Beside the operator of a small drilling rig, a bent-tube guard keeps him off a moving carriage. It stands on two of these parts, which reach out from the side of the rig's main beam. From the beam's centre plane, the beam's side is at 80 mm, the guard's 20 mm tube is centred at 175 mm, and a 2 mm guard sheet is welded on at 185 mm. The guard is 323 mm high, and a person may lean on its top with 500 N, shared between both supports. Mud and boots are part of the job. The yearly number is 120.

Each support takes 250 N at 323 mm, about 81 N m, and carries it as plain bending back to the beam. A flat 10 mm S355 plate is enough, and laser cutting gives it in one piece with no folding.

It is 105 mm long, from the beam's side to the guard sheet. At the free end it is 40 mm wide, which leaves at least 10 mm of plate on two sides of the tube for its weld. From there it widens to 70 mm at the beam, for a longer weld. The weakest section is just inside the tube, about 46 mm wide: 81 N m over 760 mm³ is some 107 MPa.

The outer end is cut square so the sheet lies flat against it. Its corners have a 4 mm radius.

The part in FreeCAD (millimetres):

```python
"""Guard foot."""

import FreeCAD as App
import Part
from FreeCAD import Vector

UP = Vector(0, 0, 1)
BEAM_W = 160
PLATE_T = 10
GUARD_X = -175
GUARD_D = 20
GUARD_FACE = GUARD_X - GUARD_D / 2

corners = [
    Vector(-BEAM_W / 2, -35, 0),
    Vector(-BEAM_W / 2, 35, 0),
    Vector(GUARD_FACE, 20, 0),
    Vector(GUARD_FACE, -20, 0),
]
section = Part.Face(Part.makePolygon(corners + corners[:1]))
length = PLATE_T

foot = section.extrude(UP * length)

# Round the two upright edges at the guard end
guard_edges = [
    e for e in foot.Edges
    if abs(e.CenterOfMass.x - GUARD_FACE) < 1e-3 and abs(e.CenterOfMass.z - length / 2) < 1e-3
]
result = foot.makeFillet(4, guard_edges)
Part.show(result)
```
